This is the outer shell of a cable plug on a hydraulic valve's coil. It keeps the plug to IP65 and lets the lamp inside be seen.

Measure z from its open end, and x and y from the central screw.

- **Coil face:** at z = -1.15, under a 27.5 mm square gasket, 1.5 mm thick.
- **Contact carrier:** 24.2 mm square, pushed in from below and prised out for service. Two barbs, 6 mm wide, face ±y; their tips are 12.65 mm out at z = 2.25 to 2.6.
- **Lamp board:** on the carrier, top at z = 13. A 7 mm column backs it round the screw.
- **Screw:** M3 × 30 at 0.25 N m, with a 7.5 × 1 mm sealing washer, into a 5 mm deep insert flush with the coil face.
- **Cable:** 7 mm, along +x, over the carrier's wall, which is cut down to z = 10 there. Its grommet is 14 mm outside and 8 mm long, pressed by an M16 × 1.5 gland nut.

Air up to 50 °C. Make 4,000 a year.

Water can enter at the mouth, the cable and the screw, and the lamp must show through the wall. Clear polycarbonate is tough enough for a screwed cover, and injection moulding forms the shell, neck and thread together.

The rim narrows to a lip about 0.6 mm wide, which sinks 0.35 mm into the gasket. A central post ends on the board at z = 13 and carries the screw's load into the carrier. Even if it took the screw's whole 0.25 / (0.2 × 0.003) = 417 N, its 30 mm² would see only 14 MPa. The washer's seat at z = 23.5 lets the screw enter the insert by 4.35 mm.

The neck is centred at z = 15, so its 9 mm cable hole clears the carrier's wall by 0.5 mm. The grommet's seat is 5 mm deep, which leaves 3 mm of rubber for the nut to squeeze.

The barbs catch in two seats, 2 mm high and about 0.5 mm deep. They are undercuts, and at 4,000 a year milling them afterwards is preferable to lifters in the tool.

The model, in CadQuery:

```python
"""Plug housing."""

import cadquery as cq

MOULD_DRAFT = 0.6
HOUSING_W, HOUSING_H, HOUSING_R, HOUSING_WALL = 27.3, 26, 2, 1.4
NECK_D, NECK_Z, NECK_END, NECK_RINGS = 20, 15, 27.5, 8
HEAD_SEAT = (8, 2.5)
POST_D = 7
SCREW_HOLE_D = 3.4
GLAND = (16, 1.5)
GROMMET, GROMMET_SEAT_L, CABLE_HOLE_D = (14, 7, 8), 5, 9  # outside, bore, length
GRIP_FRAMES, GRIP_Z, GRIP_RIB, LABEL = [(20, 14), (15, 9)], 15.5, (0.7, 0.2), (13, 17, 3)
MOUTH_LEAD = 0.6
CARRIER_TOP = 12
BARB_W = 6
BARB_SEAT, BARB_SEAT_Z, BARB_SEAT_D = 0.5, (1.75, 3.75), 16
ROOM_W = HOUSING_W - 2 * HOUSING_WALL
BOARD_T = 1


def rounded_rect(width, height, radius):
    return cq.Sketch().rect(width, height).vertices().fillet(radius)


def rod(base, d, start, end):
    """A cylinder along the normal of base."""
    return base.workplane(offset=start).circle(d / 2).extrude(end - start)


def taper(base, d, start, end):
    """A moulded round along the normal of base, d across at start and narrowing by the draft."""
    return (
        base.workplane(offset=start)
        .workplane(invert=end < start)
        .circle(d / 2)
        .extrude(abs(end - start), taper=MOULD_DRAFT)
    )


FLOOR = cq.Workplane("XY")
NECK = cq.Workplane("YZ", origin=(0, 0, NECK_Z))
GROMMET_X = HOUSING_W / 2


def housing_room():
    """The inside of the plug housing, round the screw's post and under four ribs."""
    ceiling = HOUSING_H - HOUSING_WALL
    mouth_w = ROOM_W + 2 * MOUTH_LEAD
    mouth = (
        cq.Workplane("XY")
        .placeSketch(rounded_rect(mouth_w, mouth_w, 0.8 + MOUTH_LEAD))
        .extrude(MOUTH_LEAD + 0.1, taper=45)
    )
    room = (
        cq.Workplane("XY")
        .placeSketch(rounded_rect(ROOM_W, ROOM_W, 0.8))
        .extrude(ceiling, taper=MOULD_DRAFT)
        .union(mouth)
        .cut(taper(FLOOR, HEAD_SEAT[0] + 2 * HOUSING_WALL, ceiling, ceiling - HEAD_SEAT[1]))
        .cut(taper(FLOOR, POST_D + 0.3, ceiling, CARRIER_TOP + BOARD_T))
    )
    rib = cq.Workplane("XY").box(2 * HOUSING_W, 1.2, 3)
    for angle in (45, -45):
        room = room.cut(rib.rotate((0, 0, 0), (0, 0, 1), angle).translate((0, 0, ceiling)))
    return room


def housing_moulding():
    parting = rounded_rect(HOUSING_W, HOUSING_W, HOUSING_R)
    lower = (
        cq.Workplane("XY", origin=(0, 0, NECK_Z))
        .workplane(invert=True)
        .placeSketch(parting)
        .extrude(NECK_Z, taper=MOULD_DRAFT)
    )
    housing = (
        cq.Workplane("XY", origin=(0, 0, NECK_Z))
        .placeSketch(parting)
        .extrude(HOUSING_H - NECK_Z, taper=MOULD_DRAFT)
        .union(lower)
        .faces(">Z")
        .edges()
        .fillet(1)
    )

    grip_plane = cq.Workplane("XZ", origin=(0, -(HOUSING_W / 2 - 0.5), GRIP_Z))
    grip_h = 0.4 + GRIP_RIB[1]
    for wide, high in GRIP_FRAMES:
        inside = rounded_rect(wide - 2 * GRIP_RIB[0], high - 2 * GRIP_RIB[0], 0.5)
        frame = (
            grip_plane.placeSketch(rounded_rect(wide, high, 1.2))
            .extrude(grip_h)
            .cut(grip_plane.placeSketch(inside).extrude(grip_h))
        )
        housing = housing.union(frame).union(frame.mirror("XZ"))

    label = (
        cq.Workplane("YZ", origin=(-HOUSING_W / 2, 0, HOUSING_H / 2))
        .placeSketch(rounded_rect(*LABEL))
        .extrude(0.35)
    )
    housing = housing.cut(label)

    neck = taper(NECK, NECK_D, GROMMET_X - 1, NECK_END)
    for k in range(NECK_RINGS):
        ring = cq.Solid.makeTorus(
            NECK_D / 2 + 0.1,
            0.45,
            cq.Vector(NECK_END - (k + 1) * GLAND[1], 0, NECK_Z),
            cq.Vector(1, 0, 0),
        )
        neck = neck.cut(cq.Workplane(obj=ring))

    return (
        housing.union(neck)
        .cut(rod(NECK, GLAND[0], GROMMET_X + GROMMET_SEAT_L, NECK_END))
        .cut(taper(NECK, GROMMET[0] + 0.2, GROMMET_X + GROMMET_SEAT_L, GROMMET_X))
        .cut(rod(NECK, CABLE_HOLE_D, GROMMET_X - 2 * HOUSING_WALL, GROMMET_X))
        .cut(housing_room())
        .cut(rod(FLOOR, HEAD_SEAT[0], HOUSING_H - HEAD_SEAT[1], HOUSING_H))
        .cut(taper(FLOOR, SCREW_HOLE_D + 0.2, HOUSING_H - HEAD_SEAT[1], CARRIER_TOP))
    )


barb_seat = (
    cq.Workplane("XY", origin=(0, 0, BARB_SEAT_Z[0]))
    .placeSketch(rounded_rect(BARB_W + BARB_SEAT_D, ROOM_W + 2 * BARB_SEAT, BARB_SEAT_D / 2))
    .extrude(BARB_SEAT_Z[1] - BARB_SEAT_Z[0])
)

result = housing_moulding().cut(barb_seat)
```
